- Joins the magnet ring of a drone motor to its shaft and propeller. Heights in mm above the motor's mounting face.
- Magnet ring: steel, bore 23.00 from 8.9 to 10.5, pressed on outside.
- Magnets: 14, each 20° wide, between radii 10.2 and 11.18, with tops at 8.9. They need even spacing while their adhesive sets.
- Shaft: 2.02 mm, with a shoulder at 8.9.
- Propeller: seats at 12.2, with two M2 screws 5 mm apart that reach 2.9 mm down.
- Stator: 20 mm across, top at 8.4. Its coils rise to 9.55 within radius 8.9 and run hot, so they need air.
- 0.09 N m and 9.4 N of lift at 30,000 rpm.
- 8,000 a year.

At 30,000 rpm the part should be light and true, so it is turned from 7075-T6, and its openings are then milled.

The rim is 23.07 mm across, which gives 0.07 mm of press in the ring. The hub runs from 8.9 to 12.2, so the screws get 2.9 mm of thread. Its bore is 2.00 mm, a 0.02 mm press on the shaft. Only 0.5 mm of metal remains between bore and screw holes, the thinnest wall in the hub.

Eight spokes, 0.9 mm wide and set in four pairs, join hub and rim, and the open space between them lets air reach the coils. Their underside is at 10, which clears the coils by 0.45 mm. They deepen toward the hub, where the torque's force is greatest.

Fourteen small teeth hang 0.6 mm below the rim. They fill the gaps between the magnets with 0.25° of play a side, so the bell itself spaces them.

The model, in build123d:

```python
"""Bell."""

from build123d import *

M2 = 2
STATOR_Z = 4.4
LAMINATIONS = 20
LAMINATION_T = 0.2
STATOR_TOP = STATOR_Z + LAMINATIONS * LAMINATION_T
SHIM_T = 0.5
RING_D = 24.6
RING_BORE = 23
MAGNET_SEAT = 22.4  # the ring's bore below the bell: its wall is thicker where it carries the magnets' flux
MAGNETS = 14
MAGNET_ARC = 20
COMB_D, COMB_H, COMB_PLAY = MAGNET_SEAT - 0.3, 0.6, 0.25  # teeth under the bell's rim space the magnets; degrees at each side
BELL_Z = STATOR_TOP + SHIM_T
BELL_TOP, BELL_RIM_TOP, BELL_CEILING, BELL_HUB_D, BELL_SEAT_D, BELL_RIM_R = 12.2, 10.7, 10, 8.6, 9.6, 10.6
SPOKE_PAIRS, SPOKE_W, SPOKE_GAP, SPOKE_ROOT_R, SPOKE_FILLET = 4, 0.9, 2.8, 5, 0.8
BELL_PRESS = 0.07
SHAFT_SEAT_D = 2
HUB_SCREWS = 5
UP = (Align.CENTER, Align.CENTER, Align.MIN)


def outline(corners, plane=Plane.XY):
    """A closed outline through corners (x, y) or (x, y, radius)."""
    with BuildSketch(plane) as sketch:
        Polygon(*[c[:2] for c in corners], align=None)
        for x, y, r in (c for c in corners if len(c) > 2 and c[2]):
            fillet(sketch.vertices().sort_by_distance((x, y, 0))[0], r)
    return sketch.sketch


def oblong(x0, x1, y0, y1, r=0):
    return [(x0, y0, r), (x1, y0, r), (x1, y1, r), (x0, y1, r)]


def half_section(points):
    """(radius, height) points, to be revolved about z."""
    return outline(points, Plane.XZ)


def bell_windows():
    with BuildSketch() as windows:
        Circle(BELL_RIM_R - 0.1)
        Circle(SPOKE_ROOT_R, mode=Mode.SUBTRACT)
        with PolarLocations(0, SPOKE_PAIRS // 2, start_angle=45, angular_range=180):
            with GridLocations(0, SPOKE_GAP + SPOKE_W, 1, 2):
                Rectangle(RING_D, SPOKE_W, mode=Mode.SUBTRACT)
        fillet(windows.vertices(), SPOKE_FILLET)
    return windows.sketch


rim, bore = (RING_BORE + BELL_PRESS) / 2, SHAFT_SEAT_D / 2
with BuildPart() as bell:
    revolve(half_section([(bore, BELL_Z), (BELL_HUB_D / 2, BELL_Z), (BELL_HUB_D / 2, BELL_CEILING), (BELL_RIM_R, BELL_CEILING), (BELL_RIM_R, BELL_Z), (rim - 0.2, BELL_Z), (rim, BELL_Z + 0.2),
                          (rim, BELL_RIM_TOP), (BELL_SEAT_D / 2, BELL_TOP), (bore, BELL_TOP)]), Axis.Z)
    tooth = revolve(half_section(oblong(BELL_RIM_R, COMB_D / 2, BELL_Z - COMB_H, BELL_Z)), Axis.Z, 360 / MAGNETS - MAGNET_ARC - 2 * COMB_PLAY, mode=Mode.PRIVATE)
    with PolarLocations(0, MAGNETS, start_angle=MAGNET_ARC + COMB_PLAY):
        add(tooth)
    extrude(bell_windows(), BELL_TOP, mode=Mode.SUBTRACT)
    with GridLocations(HUB_SCREWS, 0, 2, 1):
        Cylinder(M2 / 2, BELL_TOP, align=UP, mode=Mode.SUBTRACT)

result = bell.part
```
